- Separates a live wire feeder from the earthed steel bracket that carries it on a welding robot.
- Datum: lower rear corner of the feeder's flat side.
- Feeder side: 120 mm long, 108 mm high; M6 threads at 15 and 100 mm forward, 15 and 65 mm up.
- Bracket: flat plate behind the same 120 mm length, up to 80 mm high, with 8.4 mm holes in line with the threads. Insulating bushes line those holes.
- The feeder may stand at most 5 mm off the bracket.
- It carries 3.8 kg and a hand's push of 250 N, through four clamped screws.
- Damp workshop air, welding dust.
- 4,000 pieces a year.

Only a flat spacer is needed, so it is laser-cut from sheet with no further work. Acetal takes up little water and keeps insulating in damp air. It is also firm enough to be clamped between two flat faces.

At 3 mm thick it keeps feeder and bracket that far apart everywhere and stays inside the 5 mm allowed. The outline is 120 x 84 mm. It covers the whole length that the two share and stands 4 mm above the bracket's top edge, where dust settles. Higher up the feeder faces no metal, so the sheet stops there.

Four 6.6 mm holes let the M6 screws through. They are smaller than the bracket's 8.4 mm holes, so the sheet covers each hole's rim. The corners are rounded to 6 mm.

CAD program (build123d, mm):

```python
"""Feeder insulator, drawn flat: X forward, Y up, Z from the bracket to the feeder.

The feeder's lower rear corner, the brief's datum, is at X -140, Y 150.
"""

import math
from build123d import *

CLEAR = {3: 3.4, 4: 4.5, 5: 5.5, 6: 6.6, 8: 9, 10: 11, 12: 13.5}
PLATE_T = 3
FEEDER_X = (-140, -20)
FEEDER_Z = (150, 258)
FEEDER_SCREWS = [(x, z) for z in (165, 215) for x in (-125, -40)]
FWD = (1, 0, 0)
LEFT = (0, 1, 0)
UP = (0, 0, 1)


def oblong(u0, u1, v0, v1, r):
    """The corner circles of a rounded rectangle."""
    return [(u0 + r, v0 + r, r), (u1 - r, v0 + r, r), (u1 - r, v1 - r, r), (u0 + r, v1 - r, r)]


def contour(circles, inset=0, axis="Z", height=0):
    """Arcs and tangents, anticlockwise round circles (u, v, r); a negative r bends the outline inward."""
    point = {"X": lambda u, v: (height, u, v), "Y": lambda u, v: (u, height, v), "Z": lambda u, v: (u, v, height)}[axis]

    def on(circle, angle):
        u, v, r = circle
        return point(u + (r - inset) * math.cos(angle), v + (r - inset) * math.sin(angle))

    if len(circles) == 1:
        u, v, r = circles[0]
        return Wire.make_circle(r - inset, Plane(point(u, v), z_dir={"X": FWD, "Y": LEFT, "Z": UP}[axis]))
    pairs = list(zip(circles, circles[1:] + circles[:1]))
    normals = [math.atan2(b[1] - a[1], b[0] - a[0]) - math.acos((a[2] - b[2]) / math.dist(a[:2], b[:2])) for a, b in pairs]
    edges = []
    for k, (a, b) in enumerate(pairs):
        start, end = normals[k - 1], normals[k]
        turn = (end - start) % math.tau - math.tau * (a[2] < 0)
        edges += [Edge.make_three_point_arc(on(a, start), on(a, start + turn / 2), on(a, end)), Edge.make_line(on(a, end), on(b, end))]
    return Wire(edges)


def flat(outline, holes, inset=0):
    """A blank: a contour, less holes given as {diameter: centres}."""
    with BuildSketch() as blank:
        make_face(contour(outline, inset).edges())
        for d, centres in holes.items():
            with Locations(*centres):
                Circle(d / 2, mode=Mode.SUBTRACT)
    return blank.sketch


with BuildPart() as insulator:
    extrude(flat(oblong(*FEEDER_X, FEEDER_Z[0], 234, 6), {CLEAR[6]: FEEDER_SCREWS}), amount=PLATE_T)

result = insulator.part
```
